Seal wanted for the two side covers of a robot forearm, IP67, hosed daily. The joint is flat, with the same outline and holes on both sides.

Datum is the wrist axis, x negative toward the elbow. The rim is 36.5 mm in radius round the datum and widens to about ±47.5 at x = -135 and ±48 at x = -212, then ends at x = -240, ±41. It has an ear of 5.5 mm radius round each screw. The opening inside tapers from 33 mm radius at x = -198 to 28 mm at the datum. Round the datum, a recess of 29.5 mm radius for the wrist's drive hub is cut into both covers, and into the casting on the belt side.

Nine M3 screws: (-227, ±38.5), (-146, ±44), (-79, ±39.5), (-6, ±33), (33, 0). Four M4 threads for customers' fittings, at (-132, ±39) and (-108, ±39), are reached through open holes in the cover, and water will stand in them. The cover's flange is 4 mm thick and M3 screws can't press hard. 800 a year.

Along the sides the land is up to about 16 mm wide, and nine M3 screws can't squeeze rubber over all of it. I keep only a band 4 mm wide along the outer edge, cut from 1 mm nitrile. It is meant to be clamped to 0.8 mm.

Every hole gets an eye of 5 mm radius. Round the nine screws, with 3.4 mm holes, it stops water creeping along the threads. The four fitting holes matter more: they are open to the hose, so without a closed ring of rubber there, water would run between cover and casting, inside the band. Their holes are 4.5 mm.

The gasket follows the rim's ears, so the rubber reaches round the screws that lie close to the edge. Inside, everything is trimmed 1 mm clear of the tapered opening; otherwise the eye at the wrist's end would lie flush with its edge. The trimmed eyes still lap 0.5 mm over the hub's recess, where nothing squeezes them. At the tightest screw, (33, 0), that leaves 1.8 mm of clamped rubber between recess and hole.

The outline is symmetrical about the forearm's axis, so one cutting die serves both sides.

The model, in FreeCAD:

```python
"""Forearm gasket."""

import math
import FreeCAD as App
import Part
from FreeCAD import Vector


class Round:
    def __init__(self, x, y, r):
        self.x, self.y, self.r = x, y, r


class Corner(Round):
    pass


CORE_RADIUS = 3  # least radius of a core
GASKET = 1
GASKET_BAND, GASKET_EYE = 4, 5  # on a wide land a gasket is a narrow band, which its screws can squeeze, with an eye of this radius round each hole
CLEARANCE = {3: 3.4, 4: 4.5, 5: 5.5, 6: 6.6, 10: 11}
FOREARM_ROOT = -240
FORK_R = 36.5
FOREARM_SIDE = [Corner(FOREARM_ROOT, -41, 3), Corner(-212, -48.5, 40), Corner(-135, -48, 600), Round(0, 0, FORK_R), Corner(-135, 48, 600), Corner(-212, 48.5, 40), Corner(FOREARM_ROOT, 41, 3)]
FOREARM_SCREWS = [(-227, -38.5), (-146, -44), (-79, -39.5), (-6, -33), (33, 0), (-6, 33), (-79, 39.5), (-146, 44), (-227, 38.5)]
FOREARM_EARS = [Round(x, y, 5.5) for x, y in FOREARM_SCREWS]
FOREARM_TAPS = [(-132, -39), (-108, -39), (-108, 39), (-132, 39)]  # for the user's fittings
FOREARM_MOUTH = [Round(-198, 0, 33), Round(0, 0, 28)]


def arcs(rows, inset=0, least=CORE_RADIUS):
    """Start, middle and end of each arc of an outline that is set in by inset."""
    lines, found = [], []
    for a, b in zip(rows, rows[1:] + rows[:1]):
        ra, rb = (0 if isinstance(row, Corner) else row.r for row in (a, b))
        way = math.atan2(b.y - a.y, b.x - a.x) + math.asin((ra - rb) / math.hypot(b.x - a.x, b.y - a.y))
        normal = Vector(math.sin(way), -math.cos(way), 0)
        lines.append((way, normal, normal.dot(Vector(a.x, a.y, 0)) + ra - inset))
    for row, (way0, n0, c0), (way1, n1, c1) in zip(rows, lines[-1:] + lines, lines):
        turn = (way1 - way0) % math.tau
        radius, centre = row.r - inset, Vector(row.x, row.y, 0)
        if isinstance(row, Corner):
            if turn < math.pi:
                radius = max(radius, min(least, row.r))
            else:
                radius, turn = -row.r - inset, turn - math.tau
            s = math.sin(turn)
            centre = Vector(((c0 - radius) * n1.y - (c1 - radius) * n0.y) / s, ((c1 - radius) * n0.x - (c0 - radius) * n1.x) / s, 0)
        found.append([centre + Vector(math.sin(way0 + turn * k) * radius, -math.cos(way0 + turn * k) * radius, 0) for k in (0, 0.5, 1)])
    return found


def outline(rows, thickness, inset=0):
    bends, path = arcs(rows, inset), []
    for bend, following in zip(bends, bends[1:] + bends[:1]):
        path += [Part.Arc(*bend).toShape(), Part.LineSegment(bend[2], following[0]).toShape()]
    return Part.Face(Part.Wire(path)).extrude(Vector(0, 0, thickness))


def discs(spots, r, thickness):
    return [Part.makeCylinder(r, thickness, Vector(x, y, 0)) for x, y in spots]


def scalloped(rows, thickness, wall, screws, boss):
    """The opening inside a rim that has a boss at each screw."""
    opening = outline(rows, thickness, wall)
    for disc in discs(screws, boss, thickness):
        opening = opening.cut(disc)
    return max(opening.Solids, key=lambda solid: solid.Volume)


def plate(rows, thickness, spots, d, openings=(), ears=()):
    sheet = outline(rows, thickness)
    for ear in ears:
        sheet = sheet.fuse(Part.makeCylinder(ear.r, thickness, Vector(ear.x, ear.y, 0)))
    sheet = sheet.removeSplitter()
    for opening in [*openings, *discs(spots, d / 2, thickness)]:
        sheet = sheet.cut(opening)
    return sheet.removeSplitter()


opening = [scalloped(FOREARM_SIDE, GASKET, GASKET_BAND, FOREARM_SCREWS + FOREARM_TAPS, GASKET_EYE), outline(FOREARM_MOUTH, GASKET, -1)]

result = plate(FOREARM_SIDE, GASKET, FOREARM_SCREWS, CLEARANCE[3], [*opening, *discs(FOREARM_TAPS, CLEARANCE[4] / 2, GASKET)], ears=FOREARM_EARS)
Part.show(result)
```
